This is the front of a pool robot's button panel, which sits in a sloping recess 112.4 mm wide and 2 mm deep, over a hole of about 26 x 102 mm. Take the middle of the visible face as datum, with u up the slope and v across. The recess ends at u 14.2 and is open at its lower edge. The hole slants through the 3 mm wall, so what goes straight in has a way of only 24.1 x 102.4 mm, from u -12.2 to 11.9. Two keys of 15 x 20 mm with 5 mm corners stand at v ±22. Lights need windows: three bars of 2.2 x 9 mm at v 0, 5 mm apart; three of 2.6 mm square at v -42, 5.5 mm apart; at v 42, one of 2.2 x 7 mm at u 5 and one 2.6 mm square at u -5. All the lights have 1 mm corners. A soft mat behind, 20.2 x 98.2 mm, carries a sealing bead 0.7 mm high. The back cover, of PC, closes the unit for good 11 mm behind the face. It is used in sun and 3 m under water, 30,000 a year.

The back is PC and the joint is permanent, so the face is PC too and the two are welded. PC also takes knocks from fingers and pool edges. Sun yellows plain PC and makes it brittle, so the grade must be UV-stabilised.

The plate is 28 x 112 mm and 2 mm thick, so it lies flush in the recess. Behind it a box of about 24 x 102 mm passes through the housing's hole, with walls of 1.5 to 1.7 mm that end at the weld face 11 mm back. The plate overlaps the hole at both ends and stops the panel from falling inward.

Every opening is 0.15 mm larger per side than its key or light. That lets the keys move and the mat's raised lights fill their windows. Water may come through these gaps; the plate's flat back squeezes the mat's bead and stops it there. All openings run straight through, so a two-plate mould makes the piece.

CAD program (CadQuery, mm):

```python
"""Panel face. u = 0 is the plate's lower edge, so the middle of the visible face lies at u = 14, v = 0; z = 0 is that face, and z points out of it."""

import cadquery as cq

PANEL_HALF = 56
PANEL_H = 28
KEY_Y = 22
KEY = (15, 20, 5)
PANEL_BOARD = (20, 98)
PANEL_DEEP = 11
RIGHT, LEFT = -1, 1
SIDES = (RIGHT, LEFT)


def rect(w, h, r, inset=0.0):
    """A rectangle with round corners, moved inward by inset."""
    return cq.Sketch().rect(w - 2 * inset, h - 2 * inset).vertices().fillet(r - inset)


def level(z, u=PANEL_H / 2, v=0):
    return cq.Workplane("XY", origin=(u, v, z))


def panel_keys():
    return [(PANEL_H / 2, side * KEY_Y, *KEY) for side in SIDES]


def panel_lights():
    """(u, v, height, width) of three battery bars, the mode lights, and two status lights."""
    middle = PANEL_H / 2
    return [(middle + k * 5, 0, 2.2, 9) for k in (-1, 0, 1)] + [(middle + k * 5.5, -42, 2.6, 2.6) for k in (-1, 0, 1)] + [(middle + 5, 42, 2.2, 7), (middle - 5, 42, 2.6, 2.6)]


def panel_openings():
    return panel_keys() + [(u, v, h, w, 1) for u, v, h, w in panel_lights()]


def panel_box(inset):
    return rect(PANEL_BOARD[0] + 3.6, PANEL_BOARD[1] + 3.6, 3, inset)


def make_panel_face():
    depth = PANEL_DEEP - 2
    plate = level(-2).placeSketch(rect(PANEL_H, 2 * PANEL_HALF, 2)).extrude(2)
    box = level(-2).placeSketch(panel_box(-0.1)).extrude(-depth, taper=0.6)
    cavity = level(-PANEL_DEEP).placeSketch(panel_box(1.5)).extrude(depth, taper=0.6)
    face = plate.union(box).cut(cavity)
    for u, v, h, w, r in panel_openings():
        face = face.cut(level(-3, u, v).placeSketch(rect(h, w, r, -0.15)).extrude(4))
    return face


result = make_panel_face()
```
